A drone's motor needs something to stand on at the end of its arm. The arm is a round tube, 42.4 mm outside, that stops 24 mm short of the motor's vertical axis. The motor's flat underside lies 46 mm above the tube's axis and takes four M4 screws from below, on a 46 mm circle at 45° to the arm. Its shaft, with a 21.5 mm circlip, stands 3 mm below that face.

The motor pulls up with 165 N and twists with up to 6.9 N m, and it must never turn round the tube. Cooling air comes along the top of the tube and has to get past your piece.

Everything sits in a plastic pod. The piece goes in from above through a 114 mm round opening centred on the motor, and the pod's floor, a cover that goes on last, is 34.5 mm below the tube's axis. Quantity: 180 a year.

The motor's axis lies beyond the end of the tube, so the piece is an eye round the tube with a shelf reaching forward from its top. I mill it from 6061-T6: the eye, the shelf's underside and its top are three plain set-ups.

The eye is 18 mm long and bored 42.6 mm, which leaves 0.1 mm a side for adhesive. An M4 hole from below takes a screw into the tube's wall, so the motor stays upright even if the bond lets go.

A 42 × 14 mm slot above the bore passes the air. It leaves two webs 4 mm thick and 18 mm long, the only way up to the shelf: 165 × 33 / 432 = 13 MPa in bending. The shelf is 50 mm wide and 6 mm thick, and sees 165 × 24 / 300, also 13 MPa. A 25 mm hole in it clears the circlip.

The part in build123d (millimetres):

```python
"""Motor seat."""

import math
from functools import cache
from build123d import *

CLEAR = {3: 3.4, 4: 4.5, 5: 5.5, 6: 6.6}
TUBE_SEAT = 42.6
POD_TOP = 46
SEAT_BACK, SEAT_FACE, SEAT_W, SEAT_T, SEAT_LOW, SEAT_CORNER, SEAT_NOSE = -42, -24, 50, 6, -27, 13, 28.5
SEAT_HOLE, SEAT_SLOT, SEAT_SLOT_Z = 25, (42, 14), 32
SEAT_PIN_X = (SEAT_BACK + SEAT_FACE) / 2
BASE_PCD = 46
UP, DOWN = (Align.CENTER, Align.CENTER, Align.MIN), (Align.CENTER, Align.CENTER, Align.MAX)


def sin(angle):
    return math.sin(math.radians(angle))


def cos(angle):
    return math.cos(math.radians(angle))


def turn(point, angle):
    return (point[0] * cos(angle) - point[1] * sin(angle), point[0] * sin(angle) + point[1] * cos(angle))


def ring_of(count, diameter, start=0):
    return [turn((diameter / 2, 0), start + 360 * k / count) for k in range(count)]


def bores(points, z, diameter, depth):
    """Upright holes from z: downward, or upward if depth is negative."""
    with Locations(*[(x, y, z) for x, y in points]):
        Cylinder(diameter / 2, abs(depth), align=DOWN if depth > 0 else UP, mode=Mode.SUBTRACT)


BASE_SCREWS = ring_of(4, BASE_PCD, 45)
SEAT_SECTION = [(-SEAT_W / 2, POD_TOP), (-SEAT_W / 2, SEAT_LOW + SEAT_CORNER), (-SEAT_W / 2 + SEAT_CORNER, SEAT_LOW),
                (SEAT_W / 2 - SEAT_CORNER, SEAT_LOW), (SEAT_W / 2, SEAT_LOW + SEAT_CORNER), (SEAT_W / 2, POD_TOP)]


def seat_plan():
    with BuildSketch() as plan:
        Circle(SEAT_NOSE)
        Rectangle(-SEAT_BACK, 2 * SEAT_NOSE, align=(Align.MAX, Align.CENTER))
        Rectangle(4 * SEAT_W, SEAT_W, mode=Mode.INTERSECT)
    return plan.sketch


@cache
def make_motor_seat():
    """An eye round the tube's end carries the shelf on which the motor stands."""
    with BuildPart() as seat:
        with BuildSketch(Plane.XY.offset(POD_TOP)):
            add(seat_plan())
        extrude(amount=-SEAT_T)
        with BuildSketch(Plane.YZ.offset(SEAT_BACK)):
            Polygon(*SEAT_SECTION, align=None)
            Circle(TUBE_SEAT / 2, mode=Mode.SUBTRACT)
            with Locations((0, SEAT_SLOT_Z)):
                SlotOverall(*SEAT_SLOT, mode=Mode.SUBTRACT)
        extrude(amount=SEAT_FACE - SEAT_BACK)
        bores([(0, 0)], POD_TOP, SEAT_HOLE, SEAT_T)
        bores(BASE_SCREWS, POD_TOP, CLEAR[4], SEAT_T)
        bores([(SEAT_PIN_X, 0)], 0, 4, -SEAT_LOW)
    return seat.part


result = make_motor_seat()
```
